Design the top and outer wall of the right-hand track frame of a crawler carrier; 60 are needed a year. A separate 15 mm inner wall is welded under the top, its outer face 265 mm from the beam's outer face, leaving 240 mm clear inside. Measured from the first roller's axis, five more follow at 374 mm steps, all 229 mm below the top face, each held by an M20 bolt through the wall. A 30 mm tail plate, which carries the travel drive, is welded across the beam's rear end, 1,975 mm behind the first roller's axis. The idler's axis lies 343 mm ahead and 84 mm below the top; the wheel is 124 mm wide and 207 mm in radius, and moves back by up to 93 mm. A grease valve 383 mm behind the first roller, 84 mm below the top, must be reached from outside through a covered opening. On a ridge, 54 kN pushes up midway between cross beams 1,815 mm apart, in mud and rock.

One 10 mm S235 plate is laser cut and bent once to an L, 260 wide and 256 high, so the outer top edge has no seam. With the inner wall it forms a box open below. The ridge load gives 54 × 1.815 / 4 = 24.5 kN m and about 65 MPa at the lower edge, so mild steel is enough.

The top is 260 wide, which leaves 5 mm of the inner wall's edge bare as a land for the outside weld. A slot 136 wide lets the idler through with 6 mm a side. It ends 35 mm ahead of the first roller, behind the wheel's rearmost position, and its inner corners have a radius of 25.

The grease valve gets a 100 mm opening with two M8 threads for its cover. These threads and the 22 mm roller holes are drilled after welding, so that distortion doesn't shift them. The nose is rounded above and chamfered below.

The part in OpenSCAD (millimetres):

```openscad
// Right track beam.
// The front is -x and the outer side +y; y = 0 is the track's middle and z = 0 the ground. The first roller's axis lies at x = -985, z = 163, the top face at z = 392.

$fn = 96;
eps = 0.01;

LINK_RAIL = 38;
SHOE_TIP = 60;
PIN_Z = SHOE_TIP;
ROLLERS = 6;
ROLLER_FIRST = -985;
ROLLER_STEP = 374;
ROLLER_D = 130;
ROLLER_HOLE = 22;
ROLLER_Z = PIN_Z + LINK_RAIL + ROLLER_D / 2;
ROLLER_XS = [for (k = [0 : ROLLERS - 1]) ROLLER_FIRST + k * ROLLER_STEP];
BEAM_NOSE = -1422;
BEAM_TAIL = 990;
BEAM_LOW = 136;
BEAM_TOP = 392;
BEAM_W = 260;
BEAM_T = 10;
BEAM_R = 12;
NOSE_R = 40;
NOSE_CHAMFER = 50;
NOSE_LOW_R = 20;
SLOT_W = 136;
SLOT_END = -1020;
SLOT_R = 25;
HATCH_X = -602;
HATCH_Z = 292;
HATCH_BOLTS = 136;
HATCH_BOLT_HOLE = 8;
HATCH_HOLE = 100;
ALONG_Y = [90, 0, 0];

// Points of an arc around c, from angle a to angle b.
function arc(c, r, a, b) =
    let (n = ceil($fn * abs(b - a) / 360))
    [for (i = [0 : n]) c + r * [cos(a + (b - a) * i / n), sin(a + (b - a) * i / n)]];

// A bent L along x; its web, w wide, lies under z = 0 and its leg reaches down to -h on the +y side.
module angle_section(w, h, t, r, length) {
    edge = w / 2;
    bend = [edge - t - r, -t - r];
    rotate([90, 0, 90])
        linear_extrude(length)
            polygon(concat(
                [[edge, -h]],
                arc(bend, r + t, 0, 90),
                [[-edge, 0], [-edge, -t]],
                arc(bend, r, 90, 0),
                [[edge - t, -h]]
            ));
}

module beam_side(top) {
    bend = BEAM_TOP - BEAM_T - BEAM_R;
    difference() {
        polygon(concat(
            [
                [BEAM_NOSE + NOSE_CHAMFER, BEAM_LOW],
                [BEAM_TAIL, BEAM_LOW],
                [BEAM_TAIL, top],
                [BEAM_NOSE + NOSE_R + 1, top],
                [BEAM_NOSE + NOSE_R + 1, bend]
            ],
            arc([BEAM_NOSE + NOSE_R, bend - NOSE_R], NOSE_R, 90, 180),
            arc([BEAM_NOSE + NOSE_LOW_R, BEAM_LOW + NOSE_CHAMFER + NOSE_LOW_R * tan(22.5)], NOSE_LOW_R, 180, 225)
        ));
        for (x = ROLLER_XS)
            translate([x, ROLLER_Z])
                circle(d = ROLLER_HOLE);
    }
}

module nose_slot() {
    translate([BEAM_NOSE, 0, BEAM_TOP - BEAM_T - eps])
        linear_extrude(BEAM_T + 2 * eps)
            offset(r = SLOT_R)
                offset(delta = -SLOT_R)
                    square([2 * (SLOT_END - BEAM_NOSE), SLOT_W], center = true);
}

module hatch() {
    translate([HATCH_X, BEAM_W / 2, HATCH_Z])
        rotate(ALONG_Y) {
            cylinder(d = HATCH_HOLE, h = 3 * BEAM_T, center = true);
            for (x = [-HATCH_BOLTS / 2, HATCH_BOLTS / 2])
                translate([x, 0, 0])
                    cylinder(d = HATCH_BOLT_HOLE, h = 3 * BEAM_T, center = true);
        }
}

difference() {
    intersection() {
        translate([BEAM_NOSE, 0, BEAM_TOP])
            angle_section(BEAM_W, BEAM_TOP - BEAM_LOW, BEAM_T, BEAM_R, BEAM_TAIL - BEAM_NOSE);
        rotate(ALONG_Y)
            linear_extrude(2 * BEAM_W, center = true)
                beam_side(BEAM_TOP);
    }
    nose_slot();
    hatch();
}
```
